A service cover closes an equipment bay in a vehicle's deck. Along each side of the bay something must hold it up and take its screws.

- The bay is 900 mm wide and 1,040 mm long. Datum: its centre.
- The support is welded to an upright steel wall at 450 mm from the centreline.
- The cover is 3 mm sheet, 890 mm wide. Its underside must lie 13 mm below the deck's top.
- Two M6 screws a side: 433 mm from the centreline, 460 mm each way along the bay.
- The cover carries an 830 mm wide drip pan beneath, and is lowered in with it.
- A person may step on the cover: allow 1.5 kN on one side.
- 48 a year.

The drip pan sets the width. It needs 830 mm between the two supports, so each may stand out less than 35 mm from its wall. A 30 mm flat bar leaves 5 mm a side and still gives the cover 25 mm to rest on.

Flat bar in S355, 30 × 10, is sawn to the bay's 1,040 mm. It needs no folding and welds straight to the wall. The 10 mm thickness gives M6 ten turns, so the screws need no nuts that could drop among the electrics.

A 1.5 kN step is light, even if only a foot's width of 100 mm takes it: 15 N/mm. At the bar's inner edge, 30 mm from the wall, it bends that length to 27 MPa, and S355 yields at 355 MPa. The two holes sit 60 mm from the ends and are tapped after welding, so heat and spatter cannot spoil them.

CAD program (FreeCAD, mm):

```python
"""Long ledge."""

import FreeCAD as App
import Part
from FreeCAD import Vector

BAY = 450  # half the width of the bay
LONG_BAY = 1040
LEDGE_W, LEDGE_T, LEDGE_SCREW = 30, 10, 60


def cover_screws(length):
    return [(s * (BAY - LEDGE_W / 2 - 2), y) for s in (1, -1) for y in ledge_screws(length)]


def ledge_screws(length):
    return LEDGE_SCREW - length / 2, length / 2 - LEDGE_SCREW


length = LONG_BAY

bar = Part.makeBox(LEDGE_W, length, LEDGE_T, Vector(BAY - LEDGE_W, -length / 2, 0))
holes = [Part.makeCylinder(6 / 2, LEDGE_T, Vector(x, y, 0)) for x, y in cover_screws(length) if x > 0]

result = bar.cut(holes)
Part.show(result)
```
